The operator of a wire bonder aims the work with a mouse that slides 42 mm from its middle position straight forward, back, left and right, where a post under the table stops it, and this part is the surface that it runs on. The mouse rests on a flat ring of 112 mm inside and 152 mm outside diameter, and its 10 mm stem goes down through a 96 mm hole in the deck. On a slant the post would let the mouse go further, and the hole's edge stops the stem. Directly below lies a layer 196 mm across, with a pocket 188 × 106.4 mm and 0.5 mm deep, in which a 0.3 mm steel shutter slides and which has to be closed from above. The room is clean and dry, surfaces are wiped with alcohol, and 200 are needed a year.

The mouse needs a smooth face without screw heads, and the shutter needs a lid. One flat ring does both. I cut it by laser from 1 mm ABS sheet, which takes no tooling, and glue it to the layer below.

The bore repeats the deck's 96 mm. On a straight stroke the stem's side reaches 42 + 5 = 47 mm from the middle, so it stays 1 mm clear of the edge. On a slant it runs against the edge after 48 − 5 = 43 mm, so there the pad's edge, with the deck's, is the mouse's stop.

The outside is 196 mm. The pocket fits within that circle, so glue can run all round it. The mouse also stays supported: pushed out fully on a slant, its resting ring has its inner edge at 43 + 56 = 99 mm, 1 mm past the pad's rim, while both flanks still lie on the pad.

Over the pocket the sheet is not glued down. Where the shutter lies beneath, it has only tenths of a millimetre to give before the steel backs it up.

CAD program (FreeCAD, mm):

```python
"""Mouse pad."""

import FreeCAD as App
import Part
from FreeCAD import Vector

MOUSE_HOLE = 96
PAD_D = 196
PAD_T = 1


def make_ring(bore, outside, length):
    ring = Part.makeCylinder(outside / 2, length)
    if bore:
        ring = ring.cut(Part.makeCylinder(bore / 2, length))
    return ring


result = make_ring(MOUSE_HOLE, PAD_D, PAD_T)
Part.show(result)
```
